The outer side of a small mower wheel needs closing, to keep grass and mud off the bearings and the axle nut. Each mower has two such wheels, so we need 20,000 a year.

All depths are from the hub's outer face, which is 47.4 mm across. The hub is polypropylene and has a round recess of 42 mm. Between 1 and 2.1 mm deep, an inward bead narrows the recess to 41 mm. Below that there is free depth of over 10 mm near the recess wall. The axle does not turn with the wheel, and its end stands 1.7 mm proud of the face, so the closure must not rub on it. Around the hub the rubber tyre stands 1.5 mm proud, with an opening of 48.8 mm.

It must go on by hand without tools, stay on when the wheel brushes past stones and edging, and come off again to reach the nut.

No tools and no loose parts means a snap fit. I mould the cap in polypropylene, which bends over a bead many times without cracking and sheds mud.

A skirt 40.9 mm across enters the hub's 41 mm bead with little play. Its own bead is 41.9 mm across and begins 2.3 mm down, just below the hub's, so it has to give by 0.45 mm in radius to pass. A slope at the skirt's end leads it in. The bead's upper side slopes at 45°, from 40.9 mm across at 2.3 mm down to 41.9 mm across at 2.8 mm down, so that a blade under the rim brings the cap off. A square bead would lock under the hub's, and tear or bend before it slid out. The skirt must still give by 0.45 mm before the cap comes off, and this slope is steeper than the 25° of the lead-in, so the cap comes off harder than it goes on.

The rim is 48 mm across. It lies on the hub's face and fits inside the tyre's opening. The top is 4 mm high and about 1.5 mm thick, which leaves 2.5 mm inside and clears the standing axle by 0.8 mm. The outer edge is bevelled, so stones slide off.

The part in CadQuery (millimetres):

```python
"""Caster cap."""

import cadquery as cq

BEAD = 0.5
CASTER_HUB_R = 24
CASTER_CAP_H = 4
CASTER_RECESS_R = 21


def half_section(points, on="XZ"):
    """The (radius, height) section of a round piece."""
    return cq.Workplane(on).polyline(points).close()


def cap_section(radius, height, recess, hole):
    """A cap whose rim lies on z = 0 and whose bead snaps under the hub's; the bead's upper side slopes at 45 degrees, to let it out again."""
    skirt = recess - BEAD - 0.05
    return half_section([(hole, height), (radius - 1, height - 0.2), (radius, height - 1), (radius, 0), (skirt, 0), (skirt, -2.3), (skirt + BEAD, -2.3 - BEAD), (skirt + BEAD, -2.9),
                         (skirt - 0.2, -4.4), (skirt - 1.2, -4.4), (skirt - 1.4, height - 1.7), (hole, height - 1.5)])


cap = cap_section(CASTER_HUB_R, CASTER_CAP_H, CASTER_RECESS_R, 0).revolve(360, (0, 0, 0), (0, 1, 0))

result = cap
```
